Two of these grip the sliding tube of a drum stand when a lever collar closes round them. Datum: the tube's axis, and the upper end of the fixed mast.

The tube is 29 mm across, with a groove front and back whose mouth is about 8.2 mm wide and whose floor is 11.5 mm from the axis. The collar's bore is 43 mm. It is slit, and pulls with 700 N. A lip in it, 42 mm above the mast's end, has a 39 mm hole, and the collar's rim is 2 mm higher. The mast's end is a ring from about 40 to 43 mm across.

Shut, the pair must hold 450 N along the tube. Open, it must let the tube slide freely and guide it. Shoes lower on the tube run along flats inside the mast and keep the tube from turning; the jaws must stay front and back of it. At full height the upper shoes come up against the jaws, pushed by a gas strut with 100 N. It must stay in place without fasteners. Outdoors, -30 to 80 °C. We need 4,000 a year, one front and one back in each stand.

The jaw is a grip when shut and a bearing when open. Acetal does both and leaves no marks on the tube. With 700 N in the collar and friction of 0.2, the pair holds about 2π × 700 × 0.2 = 880 N.

It has to fill 7 mm between tube and collar, which is too thick to mould solid. So it is a 2 mm shell with seven ribs, 6.6 mm apart, which taper from 2 mm thick at the jaw's edges to 1.55 mm at its crown. The stack is 41.6 mm high and lies between the mast's end and the lip with 0.4 mm to spare. The ribs reach 21.3 mm from the axis, well beyond the lip's 19.5 mm, so they are trapped. The lip also takes the shoes' push at full height.

Each jaw stops 1.5 mm short of the middle, which leaves 3 mm for the pair to close.

Two thin keys, 7.6 mm over both, run in the tube's groove and keep the jaw in its place round the tube. They can't keep the tube from turning, as the jaw is round outside and turns with it in the open collar: the shoes in the mast do that. One solid key would be a lump in the moulding. An 11 mm wide tab of the shell stands 3 mm out of the collar.

CAD program (FreeCAD, mm):

```python
"""Clamp jaw. Z is up, and the jaw lies on the +X side. The origin is on the tube's axis, 21 mm above the mast's end."""

import math
import FreeCAD as App
import Part
from FreeCAD import Vector

PLAY = 0.2  # the keys are centred this far inside the tube's surface
EDGE = 0.5
BIG_D = 43
SMALL_D = 29
CLAMP_Z = 799
CLAMP_SEAT = 18
WALL = 2
HALF_GAP = 1.5
JAW_RIBS = 7
RIB_STEP = 6.6
RIB_T = 2
RIB_R = 0.8
RIB_DRAFT = 0.6
CLAMP_L = 62
TAB_W = 11
TAB_H = 3
LIP_H = 2
JAW_PLAY = 0.2
KEY_W = 7.6
KEY_T = 1.4
JAW_Z = CLAMP_Z + (CLAMP_SEAT + CLAMP_L - LIP_H) / 2


def half_cylinder(radius, bottom, top):
    """The +X half of an upright cylinder on the tube's axis."""
    half = Part.makeCylinder(radius, top - bottom, Vector(0, 0, bottom), Vector(0, 0, 1), 180)
    return half.rotated(Vector(0, 0, 0), Vector(0, 0, 1), -90)


def ribbed_shell(radius, ribs, gap, top):
    """One side of a moulded bush: a thin shell on the inner tube, with drafted ribs out to the outline."""
    end = (ribs - 1) * RIB_STEP / 2
    wall_r = SMALL_D / 2 + WALL
    shell = half_cylinder(wall_r, -end, top)
    depth = BIG_D / 2 + 1
    root = RIB_T / 2
    tip = root - depth * math.tan(math.radians(RIB_DRAFT))
    plates = []
    for i in range(ribs):
        z = i * RIB_STEP - end
        profile = Part.makePolygon([
            Vector(0, -BIG_D, z - root),
            Vector(depth, -BIG_D, z - tip),
            Vector(depth, -BIG_D, z + tip),
            Vector(0, -BIG_D, z + root),
            Vector(0, -BIG_D, z - root),
        ])
        plates.append(Part.Face(profile).extrude(Vector(0, 2 * BIG_D, 0)))
    shell = shell.multiFuse(plates)
    beyond_gap = Part.makeBox(
        4 * BIG_D, 4 * BIG_D, 4 * BIG_D, Vector(gap - 4 * BIG_D, -2 * BIG_D, -2 * BIG_D)
    )
    shell = shell.cut(beyond_gap)
    rib_roots = [e for e in shell.Edges if isinstance(e.Curve, Part.Ellipse)]
    shell = shell.makeFillet(RIB_R, rib_roots)
    shell = shell.cut(Part.makeCylinder(SMALL_D / 2, 4 * end, Vector(0, 0, 2 * end), Vector(0, 0, -1)))
    outline = half_cylinder(radius, -2 * end, 2 * end)
    return shell.common(outline)


rim = CLAMP_Z + CLAMP_L - JAW_Z
shell = ribbed_shell(BIG_D / 2 - JAW_PLAY, JAW_RIBS, HALF_GAP, rim + TAB_H)

tab_side = Part.makeBox(BIG_D, BIG_D, 2 * TAB_H, Vector(0, TAB_W / 2, rim))
tab_side = tab_side.makeFillet(EDGE, [e for e in tab_side.Edges if e.BoundBox.XLength > BIG_D / 2])
other_side = tab_side.mirror(Vector(0, 0, 0), Vector(0, 1, 0))
jaw = shell.cut(tab_side).cut(other_side)  # leaves the tab that stands out of the collar

key_l = (JAW_RIBS - 1) * RIB_STEP - 2 * WALL
keys = [  # keys in the tube's groove
    Part.makeBox(2 * KEY_T, KEY_T, key_l, Vector(SMALL_D / 2 - PLAY - KEY_T, y, -key_l / 2))
    for y in (-KEY_W / 2, KEY_W / 2 - KEY_T)
]
key_end = (JAW_RIBS - 1) * RIB_STEP / 2
key_zone = App.BoundBox(
    SMALL_D / 2 - 1, -KEY_W, -key_end,
    SMALL_D / 2 + 1, KEY_W, key_end,
)
jaw = jaw.multiFuse(keys)
key_roots = [e for e in jaw.Edges if key_zone.isInside(e.BoundBox)]
jaw = jaw.makeFillet(EDGE, key_roots)

result = jaw
Part.show(result)
```
